Main blade of a pocket multitool, folding into the handle next to a side plate. Datum: pivot axis, x along the stowed blade, y toward the handle's back.

- 4.9 mm pivot; a 2 mm place between spacers.
- Leaf spring, 1.2 mm thick: underside at y = 5 from x = 32 back to 15.6, then sloping up to its end 2.3 mm behind the pivot. Slope 2.7° at rest, 6° at most. It must hold the blade both stowed and open, and its end is the stop at half a turn.
- The plate is cut away to y = -4.8 from x = 23.5 to 31, for a fingernail.
- Free length in the handle: 70 mm.
- At least 40 mm of edge, which must touch nothing when stowed.
- 100 N at the point, in the cutting direction.
- Fish, food, salt spray; 50,000 a year.

Edge holding and salt spray point to 420 stainless, blanked from 2 mm strip and hardened to 54 HRC.

The base is a cam. Its R6.6 round lifts the leaf to just 6°; a flat under the leaf holds the blade at each end of the half turn. A kick at x = 11.5 rests on the leaf, and the edge stays 1 mm below the leaf's front.

Open, an undercut shoulder of the spine meets the leaf's end. The point is 59 mm out, so 100 N makes 5.9 N m, or 0.92 kN at 6.4 mm from the pivot. The undercut keeps the leaf from slipping off.

The edge is a shallow arc 46 mm long. Main bevels of 7° a side leave 0.4 mm at the edge, and a honed 20° a side finishes it: slim behind, sturdy at the cut.

A crescent groove, 0.55 mm deep and 1.1 mm from the spine, lies in the plate's cutaway for the nail.

The model, in FreeCAD:

```python
"""Knife."""

import FreeCAD as App
import Part
from FreeCAD import Vector
from math import cos, radians, tan

BORE = 5
LEAF_Y = 5
LEAF_SLOPE = 6
LEAF_TAIL = 3
BASE_R, STOWED_FLAT, OPEN_FLAT, SPINE = 6.6, 5.9, 5.8, -7.8  # the cam, and the heights of its two corners
KICK = [(8, LEAF_Y - 0.3, 4), (11.5, LEAF_Y + 0.2, 1)]  # meets the leaf as it lies on the stowed flats
NICK_X, NICK_RIM, NICK_DEPTH, NICK_TILT, NICK_R, NICK_W = 27, 1.1, 0.55, 16, 40, 3
KNIFE_T, PLUNGE = 2, 13
KNIFE_EDGE = [(PLUNGE, 3.4), (36, 3.9), (59, 2.4)]  # stowed, the edge stays clear of the leaf's front
KNIFE_GRINDS = [(0.2, 7), (0, 20)]  # height at the edge and angle of the main bevel and of the honed edge
KNIFE = [(PLUNGE, 3.4, 0), (PLUNGE, 6, 0), (62.5, 6, 0), (49, SPINE, 26)]


def blank(corners, t):
    """The base that all implements share (cam, two detent flats, kick, stop shoulder), and the outline from kick to spine.
    Open, a corner stands 0.2 above the leaf as it lies on the stowed bases: it takes the whole leaf, which turns it to the stop with 0.2 N m.
    The shoulder is undercut by the leaf's slope, so that the leaf's end cannot jump it."""
    stowed, opened = ((-(BASE_R ** 2 - y ** 2) ** 0.5, y) for y in (STOWED_FLAT, -OPEN_FLAT))
    shoulder, root = ((LEAF_TAIL / cos(radians(LEAF_SLOPE)) + y * tan(radians(LEAF_SLOPE)), y) for y in (SPINE, -OPEN_FLAT))
    outline = [(*stowed, 0), *KICK, *corners, (*shoulder, 0), (*root, 0.3), (*opened, 0)]
    points = [Vector(x, y, -t / 2) for x, y, radius in outline]
    cam = Part.Arc(points[-1], Vector(-BASE_R, 0, -t / 2), points[0])
    wire = Part.Wire(Part.makePolygon(points).Edges + [cam.toShape()])
    piece = Part.Face(wire).extrude(Vector(0, 0, t))
    for x, y, radius in outline:
        if radius:
            corner = Vector(x, y, 0)
            edge = min(piece.Edges, key=lambda e: e.CenterOfMass.distanceToPoint(corner))
            piece = piece.makeFillet(radius, [edge])
    return piece.cut(Part.makeCylinder(BORE / 2, t, Vector(0, 0, -t / 2)))


def nick_cutter(t, y=SPINE + NICK_RIM, tilt=0):
    """The cutter where it has cut a nail groove. Tilted, it leaves a crescent."""
    cutter = Part.makeCylinder(NICK_R, NICK_W, Vector(0, 0, NICK_R - NICK_DEPTH), Vector(0, 1, 0))
    cutter.rotate(Vector(0, 0, 0), Vector(1, 0, 0), tilt)
    cutter.translate(Vector(NICK_X, y, t / 2))
    return cutter


# the metal in front of the knife's edge
arc = Part.Arc(*[Vector(x, y, 0) for x, y in KNIFE_EDGE]).toShape()
around = Part.makePolygon([
    Vector(*KNIFE_EDGE[2], 0),
    Vector(70, KNIFE_EDGE[2][1], 0),
    Vector(70, 8, 0),
    Vector(PLUNGE, 8, 0),
    Vector(*KNIFE_EDGE[0], 0),
])
front = Part.Face(Part.Wire([arc] + around.Edges)).extrude(Vector(0, 0, 2 * KNIFE_T))
front.translate(Vector(0, 0, -KNIFE_T))
knife = blank(KNIFE, KNIFE_T).cut(front).cut(nick_cutter(KNIFE_T, tilt=NICK_TILT))

# the grinds turn about the centre of the edge's arc, from the plunge towards the tip
centre, r = arc.Curve.Center, arc.Curve.Radius
radial = (Vector(*KNIFE_EDGE[0], 0) - centre).normalize()
for z, angle in KNIFE_GRINDS:
    slope = tan(radians(angle))
    section = [(r + 0.5, z - 0.5 * slope), (r + 0.5, KNIFE_T), (r - (KNIFE_T - z) / slope, KNIFE_T)]
    points = [centre + radial * d + Vector(0, 0, h) for d, h in section]
    ground = Part.Face(Part.makePolygon(points + points[:1])).revolve(centre, Vector(0, 0, -1), 180)
    knife = knife.cut(ground).cut(ground.mirror(Vector(0, 0, 0), Vector(0, 0, 1)))

result = knife.removeSplitter()
Part.show(result)
```
